It carries the torque of a small gearhead out to a track sprocket: 0.45 N m running, 3 N m at a stall, 85 rpm both ways. Part of it lies in the open, in damp air.

From the gear's rear face, along the axis:
- 0 to 4 mm: hardened steel gear with a square bore, 4.56 mm across flats, corners on 6.12 mm. It must never come off.
- 4.1 to 11.0 mm: bronze bush, 6 mm bore. Its two ends take the thrust, with 0.1 mm of play at each.
- 12.8 to 31.4 mm: plastic sprocket, square bore 4.55 mm, corners on 6.1 mm. Each mouth of the bore is a cone, 6.8 mm wide at the hub's face and narrowing at 45° to the axis. It slides on from the far end and must stop there.
- 31.7 to 36.7 mm: second bronze bush, 4 mm bore.

100,000 a year.

I turn it from 420 stainless, which resists damp and can be hardened where the bushes run. Both round seats are ground, 0.05 mm under their bores.

Gear and sprocket each sit on a square of 4.5 mm, milled from four sides. Four flats share the load, which the plastic needs. A stall twists the square with 3,000/(0.208 × 4.5³) = 160 MPa.

The gear's end stays soft, so that its tail can be spun down over the gear to a 6.4 mm head, as drawn. The gear then takes thrust on one end of the bush. On the other end an E-clip does it, in a 5 mm groove at 11.1 mm.

The sprocket's flats begin at 13.1 mm, just inside its hub. Where they end, the full round stops the sprocket. At 31.4 mm the shaft steps down to the 4 mm journal, so the sprocket passes over it freely.

CAD program (build123d, mm):

```python
"""Output shaft. As staked: its tail is spun down over the output gear."""

from build123d import *

LEAD_IN = 0.3
SPROCKET_END_PLAY = 0.3
SPROCKET_HUB_W = 18.6
FRAME_FRONT = -13
SOCKET_FLOOR = 1.8
FRONT_PLATE_T = 2
FRONT_PLATE_X = FRAME_FRONT - SOCKET_FLOOR - FRONT_PLATE_T
OUTPUT_GEAR_W = 4
END_PLAY = 0.1
BUSH_L = 6.9
BUSH_FLANGE_T = 1.2
END_BUSH_L = 5
SHAFT_D, SHAFT_FLATS, JOURNAL_D = 6, 4.5, 4
SHAFT_HEAD_D, SHAFT_HEAD_H = 6.4, 0.6
RUNNING_PLAY = 0.05
CLIP_GROOVE_D = 5
CLIP_T = 0.7
BUSH_X = FRONT_PLATE_X - BUSH_FLANGE_T
SHAFT_X = BUSH_X - END_PLAY - OUTPUT_GEAR_W
CLIP_X = BUSH_X + BUSH_L + END_PLAY
END_BUSH_X = SPROCKET_HUB_W / 2 + SPROCKET_END_PLAY


def turned(points):
    """Half section (radius, height), ready to be revolved about z."""
    with BuildSketch(Plane.XZ) as half:
        Polygon(*points, align=None)
    return half.sketch


SHAFT_GROOVE, SHAFT_GROOVE_W = CLIP_X - SHAFT_X, CLIP_T + 0.05
SHAFT_FLATS_FROM = 0.3 - SPROCKET_HUB_W / 2 - SHAFT_X  # their ends stop the sprocket in its lead-in
SHAFT_SHOULDER = SPROCKET_HUB_W / 2 - SHAFT_X
SHAFT_L = END_BUSH_X + END_BUSH_L - SHAFT_X
tail = [(0, -SHAFT_HEAD_H), (SHAFT_HEAD_D / 2, -SHAFT_HEAD_H), (SHAFT_HEAD_D / 2, 0), ((SHAFT_D - RUNNING_PLAY) / 2, 0)]

body, journal, c = (SHAFT_D - RUNNING_PLAY) / 2, (JOURNAL_D - RUNNING_PLAY) / 2, LEAD_IN
with BuildPart() as shaft:
    revolve(turned([*tail, (body, SHAFT_SHOULDER - c), (body - c, SHAFT_SHOULDER), (journal, SHAFT_SHOULDER), (journal, SHAFT_L - c), (journal - c, SHAFT_L), (0, SHAFT_L)]), Axis.Z)
    with BuildSketch(Plane.XY.offset(SHAFT_GROOVE)):
        Circle(SHAFT_D)
        Circle(CLIP_GROOVE_D / 2, mode=Mode.SUBTRACT)
    extrude(amount=SHAFT_GROOVE_W, mode=Mode.SUBTRACT)
    for start, end in ((0, OUTPUT_GEAR_W), (SHAFT_FLATS_FROM, SHAFT_SHOULDER)):
        with Locations((0, 0, start)), PolarLocations(SHAFT_FLATS / 2, 4):
            Box(2, SHAFT_D, end - start, align=(Align.MIN, Align.CENTER, Align.MIN), mode=Mode.SUBTRACT)

result = shaft.part
```
